Opposite its motor, a drone's camera head turns on a small ball bearing, and this part joins the two. Take the head's side face as datum. The head has an 18 mm bore in a 3 mm wall, four M2 threads evenly spaced on a 22.5 mm circle and, midway between two of them at the same radius, a 2.5 mm stop pin, which must pass through. The bearing, 8 mm bore and 5 mm wide with an inner ring of 10.6 mm, starts 5 mm out. It sits in a cup of 29.4 mm bore, whose mouth is 1 mm out and floor 5 mm out. A 1.6 mm lead runs along the axis. The load is about 10 N, and 100 a year are wanted.

Spigot and journal must share one axis, or the head wobbles as it tilts. So the piece is turned from 7075-T6 in one clamping.

A spigot of 17.9 mm centres it in the head and is 2.5 mm long, within the 3 mm wall. The flange is 27 mm across and 2 mm thick. That gives 1.2 mm of air in the cup, and M2 heads 2 mm high still clear the cup's floor by 1 mm. A 10 mm shoulder then meets the bearing's inner ring without touching the outer one. The journal is 8 mm, held to h6, and 5 mm long like the bearing.

A 5 mm bore passes the lead with room to twist and leaves a journal wall of 1.5 mm. Sharp mouths could chafe the lead as the head tilts, so both are rounded by 0.5 mm, the one in the spigot after parting off. With 10 N at the bearing, bending there stays under 2 MPa.

Four 2.4 mm screw holes and a 2.7 mm hole for the pin are drilled in a jig. The pin's hole is loose, so the screws and spigot alone set the position.

CAD program (CadQuery, mm):

```python
"""Pitch pivot."""

import cadquery as cq

CLEAR = {2: 2.4, 2.5: 2.9, 3: 3.4, 4: 4.5}
PIVOT_PCD = 22.5
PIVOT_OUT = [(17.1, -2.5), (17.9, -2.1), (17.9, 0), (27, 0), (27, 2), (10, 2), (10, 5), (8, 5), (8, 9.6), (7.2, 10)]
PIVOT_BORE = [(5, -2.5), (5, 10)]
PIVOT_ROUND = 0.5  # at both mouths of the bore, to spare the lead
PITCH_PIN = (2.5, 10)
PITCH_PIN_AT = (0, -PIVOT_PCD / 2)


def make_pitch_pivot():
    return (
        cq.Workplane("XZ")
        .polyline([(d / 2, z) for d, z in PIVOT_BORE + PIVOT_OUT[::-1]])
        .close()
        .revolve(360, (0, 0), (0, 1))
        .edges("%CIRCLE")
        .edges(cq.selectors.RadiusNthSelector(0))  # the bore's mouths are the smallest circles yet
        .fillet(PIVOT_ROUND)
        .faces(">Z")
        .workplane(origin=(0, 0, 0))
        .polarArray(PIVOT_PCD / 2, 45, 360, 4)
        .hole(CLEAR[2])
        .pushPoints([PITCH_PIN_AT])
        .hole(PITCH_PIN[0] + 0.2)
    )


result = make_pitch_pivot()
```
